- Closes the left side of a quadcopter body against grass and coarse sand; comes off without tools.
- Datum: frame centre, Y left, Z from floor.
- Posts, 5 mm round: (9, 13) and (-73.3, 11.5), free from Z 23 to 29.5.
- Middle plate top Z 18, ending at X -3 beside the panel; behind that the bottom plate, top Z 9; top plate Z 39 to 41, its edge at Y 17 to 19.
- A nose panel, fitted afterwards, starts at X 88 and can trap something behind it. Its snap hooks have square backs and let go only to a thin blade.
- Electronics: 46 x 44 mm, centred at X 45. M3 nuts at any height on studs at (60.25, 15.25) and (29.75, 15.25).
- Three motor wires leave at X 71 and three at X 14, just above the middle plate.
- Two 20 mm battery straps pass down inside, near X -34 and X 40.
- A rear arm, top Z 15, with an ear of the middle plate on its root up to Z 18, lies outside the panel's lower rear part. Propellers sweep in to Y 34.
- 5,000 a year.

No tools means snaps, and the two posts are ready-made anchors. I mould the panel in ABS with 1.3 mm walls and a claw for each post. The claw's mouth is 3.9 mm wide, so each finger bends 0.55 mm to pass a 5 mm post. On the shorter claw, 1.5 x 1.86 x 0.55 / 8.9² = 1.9 % strain, acceptable for occasional use. A stop between the fingers sets the depth.

The two claws hold the panel alone. A tab at the front end, reaching 2 mm behind the nose panel, would lock this one shut, but the nose panel needs a blade to come off, so this one would not come off without tools. The panel therefore ends at X 88, with nothing behind the nose panel. To remove the panel, draw it out 8 mm, then lift it over the rear arm and the ear on it.

The inner wall stands at Y 22.2, leaving 0.2 mm beside the 44 mm electronics. Notches 11 mm wide at the foot and 4 mm high let the motor wires out. The roof is open at both straps. A baffle at Z 35 lies under the front opening, with 7.4 mm scallops that clear the M3 nuts. Four slanted slots pass air at the rear. They narrow only to 1.9 mm, which would let in coarse sand of 0.6 to 2 mm, so a piece of mesh with 0.5 mm openings, 24 x 18 mm, is glued behind them. With 0.2 mm wire it leaves (0.5 / 0.7)² = 51 % of their area open.

The wire notches and strap openings are wider still, so soft foam fills them round the wires and straps. Each notch has a plug, slit from below for the wires and glued in flush with the inner wall, as the electronics leave no room behind it. Each strap opening has a strip glued to the panel's wall, 5 mm thick at the front and 2 mm at the rear, which presses the strap against the top plate's edge.

One more hole lies behind the middle plate: the plate ends at X -3, but the panel steps down to the bottom plate only between X -9 and -13, which leaves a hole 6 to 10 mm long and 9 mm high. The panel can't fill it, because it would strike the ear when drawn out 8 mm. I ask the bottom plate's designer for a soft foam block, glued to that plate from Y 10 to 18 and 9 mm high, that fills the hole from the panel's edge to the middle plate. Below Z 15 the block must run on under the middle plate to the rear arm, as far as X 4, or sand gets past its front end.

The part in FreeCAD (millimetres):

```python
"""Left main panel."""

import math
import FreeCAD as App
import Part
from FreeCAD import Vector

PLATE_T = 3
ARM_T = 6
TOP_T = 2
BAY = 21
Z_ARM = 9
Z_MIDDLE = Z_ARM + ARM_T
Z_DECK = Z_MIDDLE + PLATE_T
Z_TOP = Z_DECK + BAY
Z_ROOF = Z_TOP + TOP_T
DRAFT = 1
WALL = 1.3
PLAY = 0.15
REAR_POST = (-73.3, 11.5)
MID_POST = (9, 13)
STACK_X = 45
STACK = 30.5
FRONT_STUD, REAR_STUD = (STACK_X + STACK / 2, STACK / 2), (STACK_X - STACK / 2, STACK / 2)
POST_D = 5
TOP_EDGE = [(-73.3, 5.4), (-77, 9.6), (-77, 16), (-74.5, 19), (-66.6, 19), (-62.3, 16.9), (-8, 16.9), (-2.8, 18.5), (21.3, 18.5),
            (23.9, 17.5), (54.3, 17.5), (56.9, 18.5), (84, 18.5), (88, 16.8), (98.5, 16.8), (100.6, 14.5)]
PANEL_IN, LEDGE_Z, SILL_Y = 16.2, 38.85, 25
PANEL_PLAN = [(-90, 18.2), (-82.5, 19.5), (-58, 20.4), (-52, 18.9), (-48.7, 18.9), (-46.6, 20.2), (-21.7, 20.2), (-19, 18.7), (-11.8, 20.5),
              (-2, 21.2), (6, 23.5), (79.3, 23.5), (88, 21.7)]
WIRE_EXITS, WIRE_EXIT_W, WIRE_EXIT_H = (71, 14), 11, 4  # notches for three 18 AWG motor wires each
PANEL_SIDE = [(-84, Z_ARM), (-90, 13), (-90, 32), (-77, LEDGE_Z), (-65.5, LEDGE_Z), (-63, Z_ROOF), (82, Z_ROOF), (88, 37), (88, Z_DECK),
              (-9, Z_DECK), (-13, Z_ARM)]
SILL = [(20, 22), (12, 27), (17, 33.5), (78, 33.5), (78, 27), (62, 22)]
REAR_STRAP = [(-47.7, 15), (-47.5, 16.9), (-46.2, 18.9), (-22.1, 18.9), (-20.6, 16.9), (-20.4, 15)]
FRONT_STRAP = [(21, 16.5), (21, 19.8), (18, 22.2), (61.3, 22.2), (57.8, 19.8), (57.8, 16.5)]
STACK_NOTCH = [(5, 15), (7, 22.2), (78, 22.2), (80, 15)]  # clears a 46 x 44 mm speed controller and its motor wires
BAFFLE_Z, BAFFLE_FROM, BAFFLE_TO, BAFFLE_IN, LEDGE_X = 35, 16, 63, 17.3, 72
STACK_NUT_ROOM = 7.4  # scallops in the baffle clear the ISO 4032 M3 nuts on the stack studs
CLAW_Z, CLAW_H, CLAW_T, CLAW_BARB, CLAW_REACH, CLAW_ROOTS = 23, 6.5, 1.7, 0.55, 3.2, (22.8, 19)
GILL, GILL_PITCH, GILLS = [(-44.5, 16), (-42.3, 16), (-37.3, 31), (-39.5, 31)], 4.6, 4


def side(points, y):
    """The (x, z) points on the upright plane at y."""
    return [Vector(x, y, z) for x, z in points]


def level(points, z):
    return [Vector(x, y, z) for x, y in points]


def both_sides(half):
    """Closes a half outline about the X axis."""
    return [*half, *[(x, -y) for x, y in reversed(half) if y]]


def span(u0, u1, v0, v1):
    return [(u0, v0), (u1, v0), (u1, v1), (u0, v1)]


def inset(points, by):
    """The outline with every side moved inward."""
    corners = [Vector(x, y, 0) for x, y in points]
    ways = [(b - a).normalize() for a, b in zip(corners, corners[1:] + corners[:1])]
    turn = math.copysign(1, sum(a.cross(b).z for a, b in zip(corners, corners[1:] + corners[:1])))
    normals = [Vector(-way.y * turn, way.x * turn, 0) for way in ways]
    moved = [c + (m + n) * (by / (1 + m.dot(n))) for c, m, n in zip(corners, normals[-1:] + normals, normals)]
    return [(q.x, q.y) for q in moved]


def outline(corners):
    """A closed flat face."""
    return Part.Face(Part.makePolygon(corners + corners[:1]))


def slope(depth, draft=DRAFT):
    return abs(depth) * math.tan(math.radians(draft))


def drafted(points, y0, y1, angle=DRAFT):
    """A prism from the upright plane at y0 to y1 whose sides lean in by the angle."""
    base = side(points, y0)
    end = side(inset(points, slope(y1 - y0, angle)), y1)
    faces = [outline(base), outline(end)]
    for a, b, c, d in zip(base, base[1:] + base[:1], end[1:] + end[:1], end):
        faces.append(outline([a, b, c, d]))
    return Part.makeSolid(Part.Shell(faces))


def upright(points, z, height):
    """A straight prism that stands on the level z."""
    return outline(level(points, z)).extrude(Vector(0, 0, height))


def discs(places, d, z, height):
    return [Part.makeCylinder(d / 2, height, Vector(x, y, z)) for x, y in places]


def wall_plan(points, wall=0):
    """The plan of a side shell, from the centre plane out to its face, or to the inside of its wall."""
    (x0, y0), (x1, y1) = points[0], points[-1]
    lead, tail = [(p[0] + way * 5, p[1] + way * 5 * (q[1] - p[1]) / (q[0] - p[0]))
                  for p, q, way in ((points[0], points[1], -1), (points[-1], points[-2], 1))]
    return inset([(x0 - 5, -5), lead, *points[1:-1], tail, (x1 + 5, -5)], wall)


def panel_body(wall):
    """The main panel as a solid, or the inside of its wall."""
    face = PANEL_PLAN[-2][1]
    body = drafted(inset(PANEL_SIDE, wall), PANEL_IN, SILL_Y)
    body = body.common(upright(wall_plan(PANEL_PLAN, wall), 0, Z_ROOF + 1))
    sill = drafted(inset(SILL, wall / 2), face - wall, SILL_Y - wall, 50)
    return body.fuse(sill).removeSplitter()


def panel_room():
    """The hollow of the main panel, with the rebate for the top plate and the notches for the strap and the stack."""
    room = panel_body(WALL)
    room = room.cut(drafted(span(LEDGE_X - 4, LEDGE_X + 4, LEDGE_Z - 1.4, Z_ROOF + 1), SILL_Y, PANEL_IN))
    rebate = [(x, y) for x, y in inset(both_sides(TOP_EDGE), -PLAY) if y > 0 and -70 < x < 90]
    rebate = [(rebate[0][0] - 0.5, 15), *rebate, (rebate[-1][0] + 0.5, 15)]
    return room.multiFuse([
        upright(rebate, LEDGE_Z + 0.05, 3),
        upright(REAR_STRAP, LEDGE_Z, 3),
        upright(STACK_NOTCH, Z_DECK - 0.5, 3),
    ]).removeSplitter()


def make_left_main_panel():
    inner = PANEL_PLAN[-2][1] - WALL
    panel = panel_body(0).cut(panel_room())
    panel = panel.cut(upright(FRONT_STRAP, LEDGE_Z, 3))
    # a baffle under the strap opening
    baffle = [(BAFFLE_FROM, inner + 0.2), (BAFFLE_FROM + 1, BAFFLE_IN), (BAFFLE_TO - 1, BAFFLE_IN), (BAFFLE_TO, inner + 0.2)]
    panel = panel.fuse(rib(baffle, BAFFLE_Z, WALL)).removeSplitter()
    for disc in discs([FRONT_STUD, REAR_STUD], STACK_NUT_ROOM, BAFFLE_Z, WALL):
        panel = panel.cut(disc)
    for at, root in zip((MID_POST, REAR_POST), CLAW_ROOTS):
        panel = panel.fuse(claw(at, root)).removeSplitter()
    for x in WIRE_EXITS:
        notch = [(x + way * (WIRE_EXIT_W / 2 - up), Z_DECK + up * WIRE_EXIT_H) for way, up in ((1, 0), (1, 1), (-1, 1), (-1, 0))]
        panel = panel.cut(outline(side(notch, inner - 1)).extrude(Vector(0, WALL + 1.2, 0)))
    # air slots; mesh with 0.5 mm openings is glued behind them
    for k in range(GILLS):
        panel = panel.cut(drafted([(x + k * GILL_PITCH, z) for x, z in GILL], 21, 18, 3))
    return panel.removeSplitter()


def rib(plan, z, thick):
    """A flat rib of that plan that stands inward from a side wall, thinning as it goes."""
    root, tip = max(p[1] for p in plan), min(p[1] for p in plan) - 0.5
    lean = slope(root - tip, 0.6)
    profile = [(root, z), (root, z + thick), (tip, z + thick - lean), (tip, z + lean)]
    wedge = outline([Vector(-150, y, h) for y, h in profile]).extrude(Vector(300, 0, 0))
    return upright(plan, z, thick).common(wedge)


def claw(at, root):
    """Two fingers that snap round a post and draw it against the stop between them."""
    (x, y), gap = at, POST_D / 2 - CLAW_BARB
    lean = slope(root - y, 0.6)
    stop = rib([(x - 0.5 - lean, root), (x - 0.5, y), (x + 0.5, y), (x + 0.5 + lean, root)], CLAW_Z, CLAW_H)
    fingers = []
    for way in (1, -1):
        finger = [(gap - lean, root), (gap, y - 1.9), (gap + 0.8, y - CLAW_REACH), (gap + CLAW_T, y - CLAW_REACH), (gap + CLAW_T + lean, root)]
        fingers.append(rib([(x + way * u, v) for u, v in finger], CLAW_Z, CLAW_H))
    return stop.multiFuse(fingers).cut(discs([at], POST_D, CLAW_Z, CLAW_H)[0])


result = make_left_main_panel()
Part.show(result)
```
